A camera head is turned by a small motor through a worm, and this is the wheel that the worm drives. The worm is steel, single-start and right-hand, module 0.8, with a pitch diameter of 12 mm; its axis passes 30.1 mm from the wheel's. Along the wheel's 15 mm shaft, from the gearbox plate, an angle sensor's collar ends at 14 mm, the worm's axis lies at 28, and a shoulder stands at 32. A slipping ring, 12 mm long, sits on the shaft from 14.5 to 26.5 in a bore of 16.5 and lets go at 8 N m, which is therefore the most the teeth see. The normal load is up to 5 N m, in grease. Pan and tilt use one each: 24 a year.

The spacing fixes the tooth count: 2 × (30.1 − 6) / 0.8 gives 60.25, so 60 teeth on a pitch circle of 48.1 mm. Phosphor bronze runs well against a steel worm. The blank is turned, then hobbed on its bore so that the teeth run true to the shaft.

The toothed face is 8 wide, from 24 to 32, centred on the worm. It is left cylindrical, without a throat, so its position along the shaft isn't critical. The contact is smaller for it, which the 5 N m rating accepts. When the ring slips, the tooth force is 8 / 0.024 = 333 N, or about 125 MPa at one tooth's root if it spreads over the whole face.

A hub 26 across reaches back to 14, to give the slipping ring its full length in a 16.5 mm bore. Beyond the ring the bore narrows to 15 and centres the wheel directly on the shaft.

The model, in build123d:

```python
"""Worm wheel."""

import math
from build123d import *

LEFT = (1, 0, 0)
REAR = (0, 1, 0)
UP = (0, 0, 1)
BOTH = (1, -1)
ON_BASE = (Align.CENTER, Align.CENTER, Align.MIN)


def polar(radius, angle, centre=(0, 0)):
    return centre[0] + radius * math.cos(math.radians(angle)), centre[1] + radius * math.sin(math.radians(angle))


LEAD_IN = 0.5
WORM_MODULE = 0.8
WHEEL_TEETH = 60
WORM_PD = 12
WORM_Z = 28
WORM_BACKLASH = 0.08
LEAD_ANGLE = math.degrees(math.asin(WORM_MODULE / WORM_PD))
WORM_LEAD = math.pi * WORM_PD * math.tan(math.radians(LEAD_ANGLE))
WHEEL_R = WHEEL_TEETH * WORM_LEAD / math.tau
WHEEL_FACE, WHEEL_HUB_D = 8, 26
LIMITER_D, LIMITER_L = 16.5, 12  # a tolerance ring drives the shaft; it slips at 8 N m, before a shove on the camera breaks a tooth, and the encoder keeps the angle
STAGE_SHAFT = 15
WHEEL_END = WORM_Z + WHEEL_FACE / 2
CODE_RING_H = 14


def frame(origin, z=UP, x=None):
    """A place whose z axis points along z."""
    return Location(Plane(origin, x or (REAR if abs(Vector(z).X) > 0.9 else LEFT), z))


def outline(points, plane=Plane.XY, radius=0):
    """A polygon; a third number on a corner is its own radius."""
    with BuildSketch(plane) as sketch:
        with BuildLine():
            Polyline(*[p[:2] for p in points], close=True)
        make_face()
        for p in points:
            if r := p[2] if len(p) > 2 else radius:
                fillet(sketch.vertices().sort_by_distance((p[0], p[1], 0))[0], r)
    return sketch.sketch


def level(z):
    return Plane.XY.offset(z)


def turn(profile):
    """Revolves (radius, z) corners about z."""
    revolve(outline(profile, Plane.XZ), Axis.Z)


def boss(points, way, diameter, height, mode=Mode.ADD):
    with Locations(*[frame(p, way) for p in points]):
        Cylinder(diameter / 2, height, align=ON_BASE, mode=mode)


def drill(points, way, diameter, depth):
    boss(points, way, diameter, depth, Mode.SUBTRACT)


WHEEL_TIP = WHEEL_R + WORM_MODULE
LIMITER_END = CODE_RING_H + LEAD_IN + LIMITER_L
WORM_WHEEL_PROFILE = [(LIMITER_D / 2, CODE_RING_H + LEAD_IN), (LIMITER_D / 2 + LEAD_IN, CODE_RING_H), (WHEEL_HUB_D / 2, CODE_RING_H), (WHEEL_HUB_D / 2, WHEEL_END - WHEEL_FACE), (WHEEL_TIP, WHEEL_END - WHEEL_FACE),
                      (WHEEL_TIP, WHEEL_END), (STAGE_SHAFT / 2 + 0.3, WHEEL_END), (STAGE_SHAFT / 2, WHEEL_END - 0.3), (STAGE_SHAFT / 2, LIMITER_END), (LIMITER_D / 2, LIMITER_END)]


def wheel_teeth(z):
    """The involute teeth at height z; a tooth points at the worm in the mid-plane."""
    involute = lambda angle: math.tan(angle) - angle
    base = WHEEL_R * math.cos(math.radians(20))
    half = lambda r: math.degrees((WORM_LEAD / 2 - WORM_BACKLASH) / (2 * WHEEL_R) + involute(math.radians(20)) - involute(math.acos(base / r)))
    twist = math.degrees((z - WORM_Z) * math.tan(math.radians(LEAD_ANGLE)) / WHEEL_R)
    radii = (WHEEL_R - 1.25 * WORM_MODULE, WHEEL_R, WHEEL_TIP)
    flanks = [[polar(r, twist + k * 360 / WHEEL_TEETH - s * half(r)) for r in radii[::s]] for k in range(WHEEL_TEETH) for s in BOTH]
    with BuildSketch(level(z)) as teeth:
        edges = [Edge.make_three_point_arc(*flank) for flank in flanks] + [Edge.make_line(flanks[k - 1][2], flank[0]) for k, flank in enumerate(flanks)]
        add(Face(Wire(edges)))
    return teeth.sketch.face()


start = WHEEL_END - WHEEL_FACE
twist = math.degrees(WHEEL_FACE * math.tan(math.radians(LEAD_ANGLE)) / WHEEL_R)
with BuildPart() as wheel:
    add(Solid.extrude_linear_with_rotation(wheel_teeth(start), (0, 0, start), (0, 0, WHEEL_FACE), twist))
    drill([(0, 0, start)], UP, WHEEL_HUB_D - 4, WHEEL_FACE)
    turn(WORM_WHEEL_PROFILE[:3] + [(WHEEL_HUB_D / 2, WHEEL_END)] + WORM_WHEEL_PROFILE[-4:])

result = wheel.part
```
